The bracket joins a pump's motor, front wall and pumping head on one axis. Datum: that axis, and the wall's inner face as z = 0, forwards positive.
- Wall: 1.2 thick; opening 76 × 50, centred 3 below the axis, with 9 mm radius ears at (±31, 21). Four M4 studs point backwards at (±47, ±24), with 5.5 mm collars.
- Motor: NEMA 23, 1.05 kg, face at z = −23, pilot 38.1, M5 screws on a 47.14 square.
- Coupling: 18 diameter, z −16 to 9; its set screw at z = −9 is tightened from above.
- Head: rear face at z = 10. M4 screws at (±31, −18), 4 mm dowels standing 10 proud at (±25, −7), plain seats at (±31, 21). Round the axis its rear is recessed, 26.2 across and 2 deep.
- Load: 50 N down, 51 in front of the head's rear face.
- Liquid leaking from the head must stay off the coupling and drain away.
- 3,000 a year.

Posts, a motor seat and a spill guard in one piece, at 3,000 a year, suit an aluminium die casting. The pilot, the post ends, the dowel holes and the threads are machined afterwards.

A 108 × 68 mm flange, 3.5 mm thick, bolts behind the wall. Behind it a ring round the pilot and crossed ribs lead to four motor bosses. In front, six posts pass through the opening with room to spare.

The load tries to nod the head forwards about the lower posts. I extend these downwards by nearly 8 mm, so the pivot lies about 7.5 mm below the screws. Each screw then carries 50 × 51 / (2 × 7.5) = 170 N, which is light for M4.

A 25 mm collar round the coupling leads drips past it. It runs to z = 11, 1 mm into the head's recess, with 0.9 mm clear all round. A collar that ended at z = 8.5 would stop 0.5 mm behind the coupling's end and 1.5 mm behind the head, so drips off the head's rear could still fall on the coupling. A 5 mm slot across the motor end gives the set screw's key a way in above and liquid a way out below. Draft runs away from the flange on both sides.

CAD program (CadQuery, mm):

```python
"""Head bracket. The face that bears on the front wall lies on z = 0; the motor stands behind, the head on six posts in front."""

from math import cos, radians
import cadquery as cq

T = 1.2
HEAD_CUT, HEAD_CUT_Y, HEAD_CUT_EAR = (76, 50), -3, 9
STUD_HOLE = 6
POST_X = 31
POST_Y = 21
POST_D = 10
POST_L = 10
SCREW_Y = -18
HEEL = 8
DOWEL_X = 25
DOWEL_Y = -7
PLAY = 0.2
TIGHT = 0.02
MOTOR_PITCH = 47.14
PILOT = 38.1
MOTOR_BACK = 23
BRACKET, BRACKET_T, BRACKET_STUDS, PILOT_DEEP, DRIP_D, DRIP_L, WEEP = (108, 68), 3.5, (94, 48), 3, 25, 11, (5, 16.5)
MOTOR_TAP, MOTOR_DRILL, POST_TAP, POST_DRILL, DOWEL_REAM, DOWEL_DRILL = 11, 14, 10.2, 11.5, 8.5, 9.1  # depths
COUPLING_D = 18
SIDES = (-1, 1)


def corners(w, h, x=0, y=0):
    return [(x + i * w / 2, y + j * h / 2) for j in SIDES for i in SIDES]


MOTOR_BOSSES = corners(MOTOR_PITCH, MOTOR_PITCH)
POSTS, HEAD_SCREWS, DOWELS = ([(-x, y), (x, y)] for x, y in ((POST_X, POST_Y), (POST_X, SCREW_Y), (DOWEL_X, DOWEL_Y)))


def head_window(gap):
    return (
        cq.Sketch()
        .push([(0, HEAD_CUT_Y)])
        .rect(HEAD_CUT[0] - 2 * gap, HEAD_CUT[1] - 2 * gap)
        .reset()
        .vertices()
        .fillet(1)
        .reset()
        .push(POSTS)
        .circle(HEAD_CUT_EAR - gap)
        .reset()
        .clean()
    )


def level(z):
    return cq.Workplane("XY", origin=(0, 0, z))


def cones(points, z, bottom, top, height):
    cone = cq.Solid.makeCone(bottom, top, height)
    return level(z).pushPoints(points).eachpoint(lambda loc: cone.moved(loc), True)


tall = MOTOR_BACK - BRACKET_T
plate = cq.Sketch().rect(*BRACKET).vertices().fillet(6).reset()
posts = (
    cq.Sketch()
    .push([(x, y - HEEL + PLAY + (POST_D / 2 + HEEL) / 2) for x, y in HEAD_SCREWS])
    .rect(POST_D - 2 * PLAY, POST_D / 2 + HEEL)
    .reset()
    .vertices()
    .fillet(2)
    .reset()
    .push(POSTS)
    .circle(POST_D / 2)
    .reset()
    .push(DOWELS)
    .circle(4.4)
    .reset()
)
bracket = (
    level(0)
    .placeSketch(plate)
    .extrude(-BRACKET_T, taper=2)
    .union(level(0).placeSketch(head_window(2)).extrude(T, taper=5))
    .union(level(T).placeSketch(posts).extrude(POST_L - T, taper=2))
    .union(cones([(0, 0)], T, DRIP_D / 2, DRIP_D / 2 - 0.3, DRIP_L - T))  # leads spills round the coupling; ends inside the head's recess
)
bracket = bracket.edges().filter(lambda e: e.IsClosed() and abs(e.Center().z - T) < 0.01).fillet(0.6)

motor_mount = (
    cq.Sketch()
    .circle(PILOT / 2 + 3.5)
    .push(MOTOR_BOSSES)
    .circle(5.3)
    .reset()
    .rect(MOTOR_PITCH / cos(radians(45)), 3.6, 45)
    .rect(MOTOR_PITCH / cos(radians(45)), 3.6, -45)
    .clean()
    .vertices()
    .fillet(1.5)
    .reset()
)
bracket = (
    bracket.union(level(-BRACKET_T).placeSketch(motor_mount).extrude(-tall, taper=1.5))
    .edges(cq.selectors.BoxSelector((-30, -30, -BRACKET_T - 0.1), (30, 30, -BRACKET_T + 0.1)))
    .fillet(1)
)

bracket = (
    bracket.cut(cones([(0, 0)], -MOTOR_BACK, PILOT / 2 - 0.4, PILOT / 2 - 1.1, tall))
    .cut(level(-MOTOR_BACK).circle(PILOT / 2 + 0.03).extrude(PILOT_DEEP))
    .cut(level(-MOTOR_BACK).pushPoints(MOTOR_BOSSES).circle(2.5).extrude(MOTOR_TAP))  # M5
    .cut(level(-MOTOR_BACK).pushPoints(MOTOR_BOSSES).circle(2.1).extrude(MOTOR_DRILL))
    # a way for the set screw's key above, a drain below
    .cut(level(-MOTOR_BACK).rect(WEEP[0], BRACKET[1]).extrude(WEEP[1], taper=1.5))
    .cut(cones(MOTOR_BOSSES, T - 8.5, 1.7, 2.2, 8.5))
    .cut(cones(POSTS, POST_L - 8.5, 1.7, 2.2, 8.5))
    .cut(cones([(0, 0)], -BRACKET_T, COUPLING_D / 2 + 0.8, COUPLING_D / 2 + 1.3, BRACKET_T + DRIP_L))
    .cut(cones(corners(*BRACKET_STUDS), -BRACKET_T, STUD_HOLE / 2 + 0.2, STUD_HOLE / 2, BRACKET_T))
    .cut(level(POST_L).pushPoints(HEAD_SCREWS).circle(2).extrude(-POST_TAP))  # M4
    .cut(level(POST_L).pushPoints(HEAD_SCREWS).circle(1.65).extrude(-POST_DRILL))
    .cut(level(POST_L).pushPoints(DOWELS).circle(2 - TIGHT / 2).extrude(-DOWEL_REAM))
    .cut(level(POST_L).pushPoints(DOWELS).circle(1.9).extrude(-DOWEL_DRILL))
)

result = bracket
```
